A short double-acting air cylinder needs its pressure tube, held between two end caps.

- Caps: each has a 45 mm bore, 5 mm deep, with an O-ring of 1.5 mm cord inside it. The floors of the two bores are 37 mm apart.
- Four M5 screws draw the caps together and press the tube endwise with about 20 kN.
- Piston: a nitrile seal and an acetal wear ring, both for a 40 mm bore. They stay at least 3 mm from either end in service, but enter from one end at assembly.
- Air: 4 to 8 bar, filtered, with little lubrication.
- Life: three million strokes of 18 mm.
- 600 a year.

Pressure hardly matters here. With a 2.45 mm wall, 8 bar cause 0.8 × 20/2.45 = 6.5 MPa. Clamping and seal wear decide the tube.

I turn it from drawn 6061 tube and fine-bore it in the same chucking, so that bore and outside run true. The bore is cut to 40.05 mm. Hard anodising brings it to 40 mm, and polishing gives the seal a hard, smooth track.

Both ends have a 20° lead-in, 2.5 mm long, so the piston seal enters without being cut from whichever end the fitter uses. The lead-in stops short of the seal's working range. It leaves an end face of about 140 mm², on which 20 kN make 143 MPa, well below the alloy's yield.

The outside is 44.95 mm, a slip fit in the caps, with 0.5 mm chamfers that ease it through the O-rings. It must be masked while the bore is anodised: the same layer would grow it by 0.05 mm, to 45 mm, and leave no slip.

CAD program (FreeCAD, mm):

```python
"""Cylinder tube."""

from math import radians, tan

import FreeCAD as App
import Part
from FreeCAD import Vector

LEAD = 0.5  # lead-in of bores and spigots
SEAL_LEAD_L, SEAL_LEAD_ANGLE = 2.5, 20  # lead-in for the moving seals, ISO 3601-2
SEAL_LEAD = SEAL_LEAD_L * tan(radians(SEAL_LEAD_ANGLE))
BORE = 40
BORE_STOCK = 0.05  # room for the hard anodising, which is polished to 40 H9
TUBE_D = 45
TUBE_L = 37
SLIP_FIT = 0.05


def half_section(*corners):
    """The section of a round piece about Z, from (diameter, z) corners."""
    points = [Vector(d / 2, 0, z) for d, z in corners]
    return Part.Face(Part.makePolygon(points + points[:1]))


d, bore = TUBE_D - SLIP_FIT, BORE + BORE_STOCK
end = [(bore, SEAL_LEAD_L), (bore + 2 * SEAL_LEAD, 0), (d - 2 * LEAD, 0), (d, LEAD)]
section = half_section(*end, *[(dia, TUBE_L - z) for dia, z in end[::-1]])

result = section.revolve(Vector(0, 0, 0), Vector(0, 0, 1), 360)
Part.show(result)
```
